Between a fast pinion and a servo's output wheel runs a reduction gear on a fixed 1.5 mm hardened pin, greased, at about 290 rpm. Heights count from its lower thrust face. On one side, 5.7 mm away, a 9-tooth pinion (module 0.2, 20 degrees, shift 0.5) drives it, reaching up to 2.25 mm; the reduction there is 5.3.

On the other side, 6.6 mm away, it drives a 32-tooth aluminium wheel (module 0.3, 25 degrees, shift -0.075) lying between 2.3 and 6.6 mm, which takes 0.72 N m in a stall. Below that wheel its shaft swings a web that comes within 5.02 mm of this gear's axis. A fixed face lies at 6.65 mm. The yearly need is 100,000.

The gear carries 0.72 / 2.91 = 0.25 N m in a stall, which puts 52 N on its wheel teeth and 147 N on its pinion teeth. Teeth this small need hardened steel.

Wheel and pinion are one piece. A hob could not cut the pinion right down to the larger wheel, so I mould both from 16MnCr5 powder, then ream, case-harden and grind the faces.

The wheel has 48 teeth for 5.33 to 1. Its tips reach 4.9 mm, just inside the passing web, and it is 2 mm thick, which keeps it under the output wheel. The pinion has 11 teeth and runs on to 6.5 mm, giving 4.2 mm of common face with the aluminium wheel and 0.15 mm of end float. Its profile shift of 0.6 thickens the teeth at the root. The bore is 1.52 mm, 0.02 mm free on the pin, with 0.7 mm of steel left under the pinion's roots.

The model, in build123d:

```python
"""Third gear."""

from math import acos, asin, cos, degrees, hypot, pi, radians, sin, sqrt, tan
from typing import NamedTuple
from build123d import *

class Gear(NamedTuple):
    """Involute spur teeth; topping is taken off the outside diameter, thinning off each tooth for the backlash."""
    module: float
    teeth: int
    shift: float
    topping: float = 0
    angle: float = 20
    thinning: float = 0.015

    @property
    def pitch_d(self):
        return self.module * self.teeth

    @property
    def tip_d(self):
        return self.pitch_d + 2 * self.module * (1 + self.shift) - self.topping

    @property
    def root_d(self):
        return self.pitch_d - 2 * self.module * (1.25 - self.shift)


THIRD_WHEEL = Gear(0.2, 48, -0.5)
THIRD_PINION = Gear(0.3, 11, 0.6, 0.075, 25, 0.01)
ROOT_FILLET = 0.3
THIRD_T = 2
THIRD_H = 6.5
MAIN_PIN_D = 1.5
PIN_PLAY = 0.02
PIN_CHAMFER = 0.15


def polar(r, angle):
    return r * cos(radians(angle)), r * sin(radians(angle))


def half_tooth(gear, d):
    """Half the angle that a tooth takes at diameter d."""
    involute = lambda a: tan(a) - a
    alpha = radians(gear.angle)
    thickness = gear.module * (pi / 2 + 2 * gear.shift * tan(alpha)) - gear.thinning
    return degrees(thickness / gear.pitch_d + involute(alpha) - involute(acos(min(gear.pitch_d * cos(alpha) / d, 1))))


def toothed(gear, tip_d=None):
    """The outline of a gear with rounded roots and a tooth on +x."""
    tip_d, step, r = tip_d or gear.tip_d, 360 / gear.teeth, ROOT_FILLET * gear.module
    base_d, centre_d = gear.pitch_d * cos(radians(gear.angle)), gear.root_d + 2 * r
    at = lambda d, side: polar(d / 2, side * half_tooth(gear, d))
    if centre_d > hypot(base_d, 2 * r):  # the fillet meets the involute
        blend_d = hypot(base_d, sqrt(centre_d ** 2 - base_d ** 2) - 2 * r)
        root_angle = half_tooth(gear, centre_d) + degrees(2 * r / base_d)
    else:  # it meets the radial flank under the base circle
        blend_d = sqrt(centre_d ** 2 - 4 * r ** 2)
        root_angle = half_tooth(gear, base_d) + degrees(asin(2 * r / centre_d))
    foot_d = max(blend_d, base_d)
    with BuildLine() as tooth:
        for side in (-1, 1):
            Spline(*[at(foot_d + (tip_d - foot_d) * (k / 5) ** 2, side) for k in range(6)])
            if foot_d > blend_d:
                Line(at(blend_d, side), at(foot_d, side))
            RadiusArc(at(blend_d, side), polar(gear.root_d / 2, side * root_angle), side * r)
        ThreePointArc(at(tip_d, -1), at(tip_d, 0), at(tip_d, 1))
        ThreePointArc(*[polar(gear.root_d / 2, angle) for angle in (root_angle, step / 2, step - root_angle)])
    with BuildSketch() as outline:
        add(Face(Wire([edge.rotate(Axis.Z, k * step) for k in range(gear.teeth) for edge in tooth.edges()])))
    return outline.sketch


def turned(profile):
    """A solid of revolution about z from its (diameter, z) corners."""
    with BuildPart() as body:
        with BuildSketch(Plane.XZ):
            Polygon(*[(d / 2, z) for d, z in profile], align=None)
        revolve(axis=Axis.Z)
    return body.part


def bore(d, z0, z1):
    """A through hole with a lead-in at its lower end."""
    return turned([(0, z0), (d + 2 * PIN_CHAMFER, z0), (d, z0 + PIN_CHAMFER), (d, z1), (0, z1)])


wheel = THIRD_WHEEL
thickness = THIRD_T
pinion = THIRD_PINION
height = THIRD_H
pin_d = MAIN_PIN_D

with BuildPart() as gear:
    extrude(toothed(wheel), amount=thickness)
    extrude(toothed(pinion), amount=height)
    add(bore(pin_d + PIN_PLAY, 0, height), mode=Mode.SUBTRACT)

result = gear.part
```
